We need the pin on which each leg of a walking aid swings sideways, just below the hip drive. It moves a few degrees at every step, in rain and against clothing, and technicians pull it out to take a leg off.

Measured along the pin from the middle of the hinge: the drive's lever holds two plastic bushes of 6 mm bore, from 8 to 16 mm on each side. The leg's fork reaches round them with 6 mm eyes, from 16.2 to 23 mm on each side, so it is 46 mm wide.

The worst load is a stumble. 100 N sideways at the thigh, 197 mm below the pin, levers against a stop 12 mm from it and puts 1.6 kN on the pin, shared by the two sides. Build rate: 240 pins a year.

Bending decides the material. Each side carries 820 N, and from the middle of an eye to the middle of its bush is 7.6 mm. On a 6 mm pin that gives about 300 MPa. Soft stainless bar would stay bent, so the pin is turned from heat-treated 42CrMo4. That steel rusts, and a thin coat of nickel has pores that let rain through, hence 25 µm of chemical nickel, which also gives the bushes a smooth face.

The shank is 5.96 mm over the nickel, so it is turned to 5.91 mm before plating. That is a sliding fit in eyes and bushes, so the pin comes out without a press.

A head 9 mm across and 1.5 high stops it on one side of the fork. On the other, a groove 5 mm across and 0.8 wide takes an E-clip. It begins 46.1 mm from the head, just clear of the 46 mm fork. Another 1.5 mm of shank behind the groove backs the clip, and the end is chamfered to find the bushes.

CAD program (build123d, mm):

```python
"""Hinge pin."""

import math
from build123d import *

E_CLIP_GROOVE = 0.8
FIT = 0.04
HINGE_PIN_D = 6
FORK_W = 46


def broken(corners):
    """A turned contour (r, z) with the corners (r, z, chamfer) broken."""
    points = []
    for i, (r, z, *edge) in enumerate(corners):
        for other in (corners[i - 1], corners[(i + 1) % len(corners)]) if edge else ():
            share = edge[0] / math.dist((r, z), other[:2])
            points.append((r + (other[0] - r) * share, z + (other[1] - z) * share))
        if not edge:
            points.append((r, z))
    return points


def outline(corners, plane=Plane.XY):
    """A sketch through corners (x, y) or (x, y, radius)."""
    clockwise = sum(a[0] * b[1] - a[1] * b[0] for a, b in zip(corners, [*corners[1:], corners[0]])) < 0
    with BuildSketch() as sketch:
        Polygon(*[c[:2] for c in (corners[::-1] if clockwise else corners)], align=None)
        for x, y, radius in (c for c in corners if len(c) == 3):
            fillet(sketch.vertices().sort_by_distance((x, y, 0))[0], radius)
    return plane * sketch.sketch


def contour(corners):
    return outline(broken(corners), Plane.XZ)


PIN_HEAD = (3, 1.5)  # over the shank's diameter, and high
PIN_END = 1.5


def pin_contour(d, grip):
    """A pin under its head at z = 0, with a DIN 6799 groove 1 smaller than the shank."""
    r, head, groove = (d - FIT) / 2, (d + PIN_HEAD[0]) / 2, grip + 0.1
    end = groove + E_CLIP_GROOVE + PIN_END
    return [(0, -PIN_HEAD[1]), (head, -PIN_HEAD[1]), (head, 0), (r, 0), (r, groove), ((d - 1) / 2, groove),
            ((d - 1) / 2, groove + E_CLIP_GROOVE), (r, groove + E_CLIP_GROOVE), (r, end, 0.5), (0, end)]


with BuildPart() as pin:
    revolve(contour(pin_contour(HINGE_PIN_D, FORK_W)))

result = pin.part
```
